In a robot's joint, a slanted drive housing is tied to an upright coupling disc by a strut above and this part below.

Datum: joint centre; x to the tail along the disc's axis, z up, y right-handed. The housing's axis leans 45 degrees, towards +x and +z.

- Housing: flat face square to its axis, 22 mm from datum. On its lower rear side, 47 mm from its axis, it has M4 threads at y ±11 and a 4 mm dowel at y 0, 4 mm proud. A gear case on the same face reaches 40 mm from the axis towards this part.
- Disc: face at x 66; M5 screws at y ±21, z −15; a 4 mm hole for a locating pin at y −13, z −17.5.
- Wires run along the x axis; keep 5 mm round it free.
- Loads, one at a time, passed from disc to housing: 1.3 kN along x and 1.9 kN along y.
- Ten a year.

Two faces at 45 degrees to each other, about 17 mm apart, call for a short solid block. I mill it from 7075, 54 mm wide, which leaves 6 mm outside the centres of the M5 threads.

The slanted seat is 12.5 mm wide and starts 41 mm from the housing's axis, 1 mm clear of the gear case. Two M4 cap screws pull it onto the housing; their counterbores leave 5 mm under the heads and run out along the housing's axis, so a key reaches them. A slip hole takes the housing's dowel.

The face to the disc is 15.3 mm high, with M5 threads 9.5 mm deep. A 4 mm dowel pressed in 6 mm deep takes the sideways load, and the housing's dowel passes it on: 1.9 kN over 12.6 mm² is 151 MPa in each, which a plain steel pin bears. The screws clamp and take the 1.3 kN along x at the disc. At the slanted seat it splits into 0.92 kN of pull on the M4 screws and 0.92 kN along the seat, which the housing's dowel bears at 73 MPa.

The top stops 7 mm below the axis and leaves the wires free.

The part in build123d (millimetres):

```python
"""Foot."""

import math
from build123d import *

FROM_JOINT = 170
SLANT = 45
PITCH = {2: 0.4, 3: 0.5, 4: 0.7, 5: 0.8, 6: 1, 8: 1.25, 16: 1.5, 18: 0.5}
CORE = {2: 1.6, 3: 2.5, 4: 3.3, 5: 4.2, 8: 6.8, 16: 14.5, 18: 17.5}
CLEAR = {2: 2.4, 3: 3.4, 4: 4.5, 5: 5.5}
DOWEL = (4, 10)
DOWEL_IN = 6
PRESS, SLIP = -0.01, 0.03  # on the diameter of a reamed hole
FLANGE_END = 104
HOUSING_TOP = 22
FOOT_W, FOOT_TOP = 54, -7
SEAT_IN, SEAT_OUT, SEAT_SCREW, SEAT_SCREW_Y, SEAT_GRIP = 41, 53.5, 47, 11, 5  # of strut and foot on the housing
FOOT_SCREWS = ((-21, -15), (21, -15))
FOOT_DOWEL = (13, -17.5)
SIN = math.sin(math.radians(SLANT))
YOKE_FACE = FROM_JOINT - FLANGE_END
UP, DOWN = (Align.CENTER, Align.CENTER, Align.MIN), (Align.CENTER, Align.CENTER, Align.MAX)


def frame(origin, x, z):
    return Plane(origin=origin, x_dir=x, z_dir=z).location


def slanted(across, along):
    """A point so far across and along the housing's axis, as x and z from the joint centre."""
    return (along + across) * SIN, (along - across) * SIN


FLIP = Rot(180, 0, 0)
END = {side: frame((0, 0, 0), (0, side, 0), (side, 0, 0)) for side in (-1, 1)}  # front, rear
SWIVEL = Rot(0, SLANT, 0)


def bore(d, depth):
    Cylinder(d / 2, depth, align=DOWN, mode=Mode.SUBTRACT)


def tapped(d, depth):
    """A blind thread, with the tap drill three pitches deeper."""
    bore(d, depth)
    bore(CORE[d], depth + 3 * PITCH[d])


def dowel_seat(dowel=DOWEL, depth=DOWEL_IN):
    """The hole that a dowel is pressed into, so deep."""
    bore(dowel[0] + PRESS, depth + 1)


def dowel_hole(dowel=DOWEL, pressed=DOWEL_IN):
    """The hole that slips over the rest of it."""
    bore(dowel[0] + SLIP, dowel[1] - pressed + 0.6)


def counterbored(d, wide, depth, above):
    """A screw's hole under its seat, and room for the head above."""
    bore(CLEAR[d], depth)
    Cylinder(wide / 2, above, align=UP, mode=Mode.SUBTRACT)


def outline(points, plane=Plane.XZ):
    return plane * Face(Wire.make_polygon(points))


SEAT_SCREWS = {side: [Pos(side * SEAT_SCREW, y, HOUSING_TOP) for y in (-SEAT_SCREW_Y, SEAT_SCREW_Y)] for side in (-1, 1)}  # strut, foot
SEAT_DOWELS = {side: Pos(side * SEAT_SCREW, 0, HOUSING_TOP) for side in (-1, 1)}  # they take the sideways load
FOOT_TOE, FOOT_HEEL = slanted(SEAT_IN, HOUSING_TOP), slanted(SEAT_OUT, HOUSING_TOP)
FOOT = [FOOT_TOE, FOOT_HEEL, (YOKE_FACE, FOOT_HEEL[1]), (YOKE_FACE, FOOT_TOP), (FOOT_TOE[0] + FOOT_TOP - FOOT_TOE[1], FOOT_TOP)]
YOKE_COLLAR = Pos(YOKE_FACE, 0, 0) * END[-1]


def yoke_holes(side, collar_screws, collar_dowel):
    with Locations(*[SWIVEL * spot * Pos(0, 0, SEAT_GRIP) for spot in SEAT_SCREWS[side]]):
        counterbored(4, 7.5, SEAT_GRIP, 20)
    with Locations(SWIVEL * SEAT_DOWELS[side] * FLIP):
        dowel_hole()
    with Locations(*[YOKE_COLLAR * Pos(spot) * FLIP for spot in collar_screws]):
        tapped(5, 9.5)
    with Locations(YOKE_COLLAR * Pos(collar_dowel) * FLIP):
        dowel_seat()


with BuildPart() as foot:
    extrude(outline(FOOT), FOOT_W / 2, both=True)
    yoke_holes(1, FOOT_SCREWS, FOOT_DOWEL)

result = foot.part
```
